One end of a conveyor roller has to be closed and carried on a ball bearing. The roller is a steel tube, 40 mm outside, bored to 37.5 mm for the first 11 mm and 37 mm inside beyond that. The bearing, 12 × 28 × 8 mm, runs on a fixed 12 mm shaft that passes out through the end; its inner face lies 20 mm inside the tube's end. A fixed side plate stands 6 mm outside the tube's end. The roller turns at 100 rpm under up to 500 N, either way, in a dry hall. Eleven go into each of 120 vehicles, so 1,320 a year.

The fit in the tube and the bearing's seat must share one axis, so both are turned in one chucking. At 1,320 a year free-cutting steel earns its place, since it turns fast; zinc plating protects it. A layer of 0.005 mm takes 0.01 mm off the bearing's seat and adds as much to the fit in the tube, so both are turned with that allowance, and the sizes below hold after plating.

The first 10 mm are 37.56 mm across and press into the tube with 0.06 mm of interference. Pressing squeezes the cap, and a bearing inside that zone would lose its play. So the bearing sits further in, in a nose of 36 mm that clears the tube by 0.5 mm all round. Its seat is 27.99 mm, with 4 mm of wall outside it and a step that stops the bearing.

A 3 mm flange of 40 mm seats on the tube's end and leaves 3 mm to the side plate. Its 13 mm bore clears the shaft by 0.5 mm all round and keeps coarse dirt out. Dust still passes, so the bearing must have seals of its own (2RS).

The model, in OpenSCAD:

```openscad
// Roller cap.

$fn = 96;

ROLLER_D = 40;

// the bearing lies in the nose, beyond the press fit
TUBE_SEAT = 37.5;
PRESS_L = 10;
PRESS = 0.06;
SPIGOT_L = 20;
SPIGOT_NOSE_D = 36;

// 6001-2RS C3 in an M7 seat
BEARING = [12, 28, 8];
BEARING_SEAT = 27.99;
BEARING_STEP = 23;
CAP_T = 3;
CAP_BORE = 13;

SPIGOT_OUTSIDE = [
    [SPIGOT_NOSE_D - 1, -SPIGOT_L],
    [SPIGOT_NOSE_D, 0.5 - SPIGOT_L],
    [SPIGOT_NOSE_D, -PRESS_L - 2],
    [TUBE_SEAT + PRESS, -PRESS_L],
    [TUBE_SEAT + PRESS, 0],
    [ROLLER_D, 0]
];

BEARING_POCKET = [
    [BEARING_STEP, BEARING[2] - SPIGOT_L],
    [BEARING_SEAT, BEARING[2] - SPIGOT_L],
    [BEARING_SEAT, 0.5 - SPIGOT_L],
    [BEARING_SEAT + 1, -SPIGOT_L]
];

// The face to revolve about z, from [diameter, z] points.
module half_section(points) {
    polygon([for (p = points) [p[0] / 2, p[1]]]);
}

module cap() {
    rotate_extrude()
        half_section(concat(
            SPIGOT_OUTSIDE,
            [
                [ROLLER_D, CAP_T - 0.5],
                [ROLLER_D - 1, CAP_T],
                [CAP_BORE, CAP_T],
                [CAP_BORE, 0],
                [BEARING_STEP, 0]
            ],
            BEARING_POCKET
        ));
}

cap();
```
